This is the outer side plate of a U-shaped magnet track, 810 mm long, in which the coil of a linear motor runs; each stage has two such tracks, so 120 plates are made a year. It lies against a spacer bar 18 mm thick and 14 mm high that is flush with its lower edge, and carries a row of block magnets, 40 x 25 x 5 mm at 30 mm pitch, which stand on that bar and leave a 10 mm gap to the opposite row. Seventeen M5 screws pass through at 48 mm pitch, 7 mm above the lower edge, with 6 mm dowels at ±360 mm from the middle that stand 5 mm out of the spacer; the coil's head passes 56 mm above the lower edge, and a cable chain runs 14 mm outside the spacer's outer face.

The plate must close the magnetic circuit, place the magnets and stay out of the chain's way. Mild steel S235 carries the flux. I mill it from flat bar to 810 x 55 x 9 mm, grind it and blacken it.

Behind the magnets 8 mm remain. With about 0.63 T in the gap, half a magnet's flux gives 0.63 x 12.5/8 = 1.0 T in the steel, well short of saturation.

Twenty-seven seats, 25.2 mm wide and 1 mm deep, set the pitch. They are open at the top edge, so a magnet can be pushed down its seat after the U is closed.

The chain passes 5 mm from the outer face, as much as an M5 head is high. All seventeen heads therefore sink 5 mm and lie flush.

One dowel has a reamed hole and the other a lengthwise slot, which saves holding their 720 mm spacing closely.

The part in build123d (millimetres):

```python
"""Y outer yoke, lying on its magnet side: x runs along the track from the middle, y up from the lower edge, z outward from the face against the spacer."""

from typing import NamedTuple
from build123d import *

LEFT, RIGHT = -1, 1
SIDES = (LEFT, RIGHT)
UP, DOWN = (0, 0, 1), (0, 0, -1)
BACK = (0, 1, 0)
HANGING = (Align.CENTER, Align.CENTER, Align.MAX)
CLEARANCE = {3: 3.4, 4: 4.5, 5: 5.5, 6: 6.6, 8: 9, 10: 11}
COUNTERBORE = {3: 6.5, 4: 8, 5: 10, 6: 11, 10: 18}
DOWEL_D = 6
LONG_DOWEL_L = 28  # through the spacer and into both side plates
LEAD_IN = 0.5
GLUE_GAP = 0.1
CORNER = 6.5  # how far the magnet seats are cut past the top edge, to leave them open
DOWEL_SLOT_W, DOWEL_SLOT_L, DOWEL_SLOT_CORNER = DOWEL_D + 0.02, 12, 2.5  # the second dowel only aims the plate
Y_TRACK_L = 810
YOKE_T, YOKE_H, SPACER_T, SPACER_H = 9, 55, 18, 14
TRACK_SCREW_PITCH = 48
POLE_PITCH = 30
MAGNET_W = 25
MAGNET_SUNK, MAGNET_SEAT_END, MAGNET_SEAT_CORNER = 1, 11, 3.5  # a seat for each magnet, open toward the track's mouth
TRACK_DOWEL_SEAT = (LONG_DOWEL_L - SPACER_T) / 2


class Holes(NamedTuple):
    """Like holes in one face: `way` points out of the face, `spots` are their mouths."""

    kind: str
    way: tuple
    spots: list
    size: float
    depth: float
    through: bool = True
    sink: float = 0
    pitch: float = 0


def cleared(way, spots, thread, depth, sink=0):
    return Holes("clear", way, spots, thread, depth, sink=sink)


def reamed(way, spots, depth, through=False):
    return Holes("ream", way, spots, DOWEL_D, depth, through)


def frame(origin, z=UP, x=None):
    """A place with the given z axis and, if it matters, x axis."""
    return Plane(origin, x_dir=x or ((0, 1, 0) if abs(Vector(z).X) > 0.5 else (1, 0, 0)), z_dir=z).location


def level(spots, z, x=0, y=0):
    return [(x + a, y + b, z) for a, b in spots]


def track_screws(length, odd):
    """Even screws hold the track to its beam, odd ones hold its yokes together."""
    last = int(length / 2 // TRACK_SCREW_PITCH)
    return [(k * TRACK_SCREW_PITCH, SPACER_H / 2) for k in range(-last, last + 1) if k % 2 == odd]


def track_dowels(length):
    """Both fit the spacer yoke; a side yoke has a hole for the first and a slot for the second"""
    return [(s * (length // 2 // TRACK_SCREW_PITCH - 0.5) * TRACK_SCREW_PITCH, SPACER_H / 2) for s in SIDES]


def poles(length):
    count = round(length / POLE_PITCH)
    return [(k - (count - 1) / 2) * POLE_PITCH for k in range(count)]


def magnet_seats(length):
    half = MAGNET_W / 2 + GLUE_GAP
    return [(x - half, x + half, MAGNET_SEAT_END, YOKE_H + CORNER) for x in poles(length)]


def outer_yoke_holes(length):
    return {
        "beam screws": cleared(UP, level(track_screws(length, 0), YOKE_T), 5, YOKE_T, sink=5),
        "yoke screws": cleared(UP, level(track_screws(length, 1), YOKE_T), 5, YOKE_T, sink=5),
        "dowel": reamed(DOWN, level(track_dowels(length)[:1], 0), TRACK_DOWEL_SEAT + LEAD_IN),
    }


def cut_holes(patterns):
    """Cuts hole patterns into the part that is being built. Blind holes are drilled past their thread or fit."""
    for holes in patterns.values():
        with Locations(*[frame(spot, holes.way) for spot in holes.spots]):
            diameter = CLEARANCE[holes.size] if holes.kind == "clear" else holes.size
            Cylinder(diameter / 2, holes.depth, align=HANGING, mode=Mode.SUBTRACT)
            if holes.sink:
                Cylinder(COUNTERBORE[holes.size] / 2, holes.sink, align=HANGING, mode=Mode.SUBTRACT)
            if holes.kind == "ream":
                Cone(diameter / 2, diameter / 2 + LEAD_IN, LEAD_IN, align=HANGING, mode=Mode.SUBTRACT)
            if not holes.through:
                core, depth = pilot(holes)
                Cylinder(core / 2, depth, align=HANGING, mode=Mode.SUBTRACT)


def pilot(holes):
    """Diameter and depth of the hole that is drilled before tapping or reaming."""
    if holes.kind == "tap":
        return round(holes.size - holes.pitch, 1), holes.depth + 3 * holes.pitch
    return holes.size - 0.2, holes.depth + 1


def patch(x0, x1, y0, y1, radius=0, mode=Mode.ADD):
    """A rectangle between two corners, in the sketch that is being drawn."""
    with Locations(((x0 + x1) / 2, (y0 + y1) / 2)):
        if radius:
            RectangleRounded(abs(x1 - x0), abs(y1 - y0), radius, mode=mode)
        else:
            Rectangle(abs(x1 - x0), abs(y1 - y0), mode=mode)


def dowel_slot(depth):
    with BuildPart() as slot:
        with BuildSketch():
            RectangleRounded(DOWEL_SLOT_W, DOWEL_SLOT_L, DOWEL_SLOT_CORNER)
        extrude(amount=depth)
        with BuildSketch():
            RectangleRounded(DOWEL_SLOT_W + 2 * LEAD_IN, DOWEL_SLOT_L + 2 * LEAD_IN, DOWEL_SLOT_CORNER + LEAD_IN)
        extrude(amount=LEAD_IN, taper=45)
    return slot.part


length = Y_TRACK_L
height = YOKE_H
thickness = YOKE_T
holes = outer_yoke_holes
seats_at = 0

with BuildPart() as bar:
    Box(length, height, thickness, align=(Align.CENTER, Align.MIN, Align.MIN))
    if seats_at is not None:
        with BuildSketch(Plane.XY.offset(seats_at)):
            for seat in magnet_seats(length):
                patch(*seat, MAGNET_SEAT_CORNER)
        extrude(amount=MAGNET_SUNK, both=True, mode=Mode.SUBTRACT)
        dowel = holes(length)["dowel"]
        with Locations(frame((*track_dowels(length)[1], seats_at), -Vector(dowel.way), BACK)):
            add(dowel_slot(dowel.depth), mode=Mode.SUBTRACT)
    cut_holes(holes(length))

result = bar.part
```
